One straight member carries the wings of a 27 kg drone, from inside one outer wing to inside the other, and both booms hang on it. From the aircraft's centre, it is held on each side by a plywood plate at 56 to 59 mm, by the boom's metal joint at 425 mm and by a rib in the removable outer wing at 672 mm; it may reach 683 mm. At 3.8 g each outer wing pulls up with 300 N, acting 1,025 mm from the centre. The wing's section leaves room for 28 mm of depth at the outer ribs. The outer wings must slide on and off many times. We want a factor of at least 1.5 against yield, and 60 a year.

The bending moment peaks at the fuselage's plate: 300 x (1,025 - 59) = 290 N·m. A round tube suits this, because the wings slide onto it, every neighbour needs only a plain hole, and stock needs no more than a saw.

- **Size:** 24 mm outside with a 4 mm wall. Its section modulus is 1,089 mm³, so it bears 266 MPa.
- **Material:** 7075-T6 yields at 503 MPa, a factor of 1.9. With a 2 mm wall the stress would be 412 MPa and the factor only 1.2; a 20 x 3 tube would bear 486 MPa.
- **Length:** 1,360 mm, so each end stands about 6 mm past its outer rib.
- **No holes:** a cross hole near the fuselage would raise the stress where it is highest. Locking the wings and fixing their angle is left to other pieces.

It weighs 0.96 kg: 251 mm² x 1,360 mm at 2.81 g/cm³.

The model, in CadQuery:

```python
"""Main spar. Lies along Z, with its right end at Z = 0 and the aircraft's centre at Z = 680."""

import cadquery as cq

SPAR_D = 24
SPAR_WALL = 4
SPAR_HALF = 680

result = cq.Workplane("XY").circle(SPAR_D / 2).circle(SPAR_D / 2 - SPAR_WALL).extrude(2 * SPAR_HALF)
```
